Six motor leads pass through a hollow drive in the arm's elbow. Please design the liner that keeps them off the spinning parts.

Take the outer face of a fixed 12.7 mm plate as zero, and measure into the drive. The plate has a reamed 25 mm hole on the drive's axis. From 27 to 113 mm the leads are surrounded by a shaft with a 29 mm bore that turns at up to 2,900 rpm. The slow output ends at 114 mm and opens into a 40 mm throat.

The leads form a bundle 11 mm across, which twists ±180° in use and must not be cut or chafed at either end. The liner stands still, is supported only at the plate, and must never touch the shaft. The room is dry. We build 200 arms a year.

The liner has to fit between an 11 mm bundle and a 29 mm spinning bore, held at one end only. A 24 mm outside and a 20 mm bore leave 2.5 mm to the shaft, and 4.5 mm round the leads for twisting. The 2 mm wall keeps the overhanging length stiff.

It is turned from thick-walled 6061 tube, so seat and long barrel are round about one axis. The seat is 25.07 mm in diameter and is pressed into the 25 mm hole over the plate's full thickness. A 30 mm collar, 3 mm thick, sets the depth. Beyond the seat the barrel steps down to 24 mm, so it passes the hole freely during pressing.

The tube reaches 117 mm, 3 mm past the slow output, so no lead can touch the fast shaft. Both mouths are rounded inside and polished, the entry to a radius of 2 mm and the far end to 1 mm, which the 2 mm wall has room for. The leads twist against the far mouth too, where they sag into the wider throat, and a chamfer would leave corners to chafe them.

CAD program (build123d, mm):

```python
"""J4 guard tube. z = 0 is the plate's outer face; the barrel runs into the drive toward -z, and the collar stands on +z."""

from collections import namedtuple
from build123d import *

PRESS = 0.07  # goes onto a pressed shaft
Turned = namedtuple("Turned", "outside inside")
J4_GUARD_D = 25
J4_GUARD = Turned([(11.5, -117), (12, -116.5), (12, -15), ((J4_GUARD_D + PRESS) / 2, -13), ((J4_GUARD_D + PRESS) / 2, 0), (15, 0), (15, 2.5), (14.5, 3)], [(10, -117, 1), (10, 3, 2)])  # both mouths are polished, as the leads twist against them


def half_section(shape):
    """The sketch that a turned piece is revolved from; a third number rounds that corner."""
    points = [p[:2] for p in shape.outside + shape.inside[::-1]]
    if not shape.inside:
        points.append((0, shape.outside[-1][1]))
    if points[-1][0] == 0:
        points.append((0, shape.outside[0][1]))
    with BuildSketch(Plane.XZ, mode=Mode.PRIVATE) as sketch:
        Polygon(*points, align=None)
        for r, z, radius in (p for p in shape.outside + shape.inside if len(p) == 3):
            fillet(sketch.vertices().sort_by_distance((r, z, 0))[0], radius)
    return sketch.sketch


with BuildPart() as tube:
    revolve(half_section(J4_GUARD), Axis.Z)

result = tube.part
```
